A robot's arm swings forward and back on a geared output, helped by a gas spring. Design the piece between gear and arm that the spring pushes on. Two a year, the same for left and right.

Datum: the gear's output face, on the swing axis, outward positive. The gear has an 11 mm centring bore, 2.5 mm deep, and six M3 threads on a 20 mm circle, one of them straight above the axis when the arm hangs. The arm's yoke begins at 19 mm with an 11 mm bore right through, and its screws pass through your part into the gear.

The spring works in the plane at 6.5 mm. Its upper eye is 5.6 wide, on a 5 mm shoulder screw with an M4 thread, 40 mm from the axis and straight down when the arm hangs. Its lower eye is fixed 185 mm below the axis. Its tube is 12 mm across.

The arm swings 90° back and 145° forward. Loads are 80 N from the spring, 12.6 N m of swing torque and 10 N m of bending from the arm.

At 145° forward, the spring's line passes 19.4 mm from the axis. Less the tube's 6 mm radius, that leaves 13.4 mm for whatever is in its plane. So the part is a 26 mm neck with 0.4 mm to spare, just wide enough for six M3 on their 20 mm circle.

Beyond the spring, from 13 to 19 mm, the neck grows into a 6 mm plate with a lobe down to the spring's pin. A 9 mm boss, 3.5 mm high, holds the eye away from the plate. Without it the tube would rub. With it, 0.5 mm is free. The M4 thread runs through boss and plate, 9.5 mm in all.

Short pilots on both faces centre gear and yoke. It is milled from 6061 in two set-ups and anodised; for two a year, no tooling pays.

The model, in CadQuery:

```python
"""Shoulder crank, as it stands when the arm hangs. x runs outward along the swing axis, z up; the gear's output face, the brief's datum, lies at x = -68."""

import math
import cadquery as cq

PILOT_PLAY = 0.04
M3_CLEAR = 3.4
PILOT_T = 2
SHOULDER_X = 190
CHEST_X = 67
GEAR_WALL = 5
GEAR_LENGTH = 23
GEAR_PROUD = 2
GEAR_PILOT = 11
GEAR_OUT_CIRCLE = 20
FLAT_MOTOR = (45, 25)
CRANK_NECK = 26
CRANK_X = (-55, -49)
CRANK_R = 27
CRANK_THROW = 40
CRANK_LOBE = 7
CRANK_BOSS = (9, -58.5)
SPRING_ANCHOR_M = 4

SWING_SEAT_X = CHEST_X + FLAT_MOTOR[1] + GEAR_WALL
GEAR_FACE = GEAR_LENGTH + GEAR_PROUD
SWING_FACE = SWING_SEAT_X + GEAR_FACE - SHOULDER_X


def rod(d, span, z=0):
    """A round bar along x."""
    return cq.Workplane("YZ", origin=(span[0], 0, z)).circle(d / 2).extrude(span[1] - span[0])


# The arm's straight sides touch both of its round ends
slope = math.asin((CRANK_R - CRANK_LOBE) / CRANK_THROW)
across, down = math.cos(slope), math.sin(slope)
arm = (
    cq.Workplane("YZ", origin=(CRANK_X[0], 0, 0))
    .moveTo(-CRANK_R * across, -CRANK_R * down)
    .lineTo(-CRANK_LOBE * across, -CRANK_THROW - CRANK_LOBE * down)
    .threePointArc((0, -CRANK_THROW - CRANK_LOBE), (CRANK_LOBE * across, -CRANK_THROW - CRANK_LOBE * down))
    .lineTo(CRANK_R * across, -CRANK_R * down)
    .threePointArc((0, CRANK_R), (-CRANK_R * across, -CRANK_R * down))
    .close()
    .extrude(CRANK_X[1] - CRANK_X[0])
)

pilot = GEAR_PILOT - PILOT_PLAY
yoke_holes = (
    cq.Workplane("YZ", origin=(SWING_FACE, 0, 0))
    .polarArray(GEAR_OUT_CIRCLE / 2, 90, 360, 6)
    .circle(M3_CLEAR / 2)
    .extrude(CRANK_X[1] + PILOT_T - SWING_FACE)
)

crank = (
    rod(CRANK_NECK, (SWING_FACE, CRANK_X[1]))
    .union(arm)
    .union(rod(pilot, (SWING_FACE - PILOT_T, SWING_FACE)))
    .union(rod(pilot, (CRANK_X[1], CRANK_X[1] + PILOT_T)))
    .union(rod(CRANK_BOSS[0], (CRANK_BOSS[1], CRANK_X[0]), -CRANK_THROW))
    .cut(rod(SPRING_ANCHOR_M, (CRANK_BOSS[1], CRANK_X[1]), -CRANK_THROW))
    .cut(yoke_holes)
)

result = crank
```
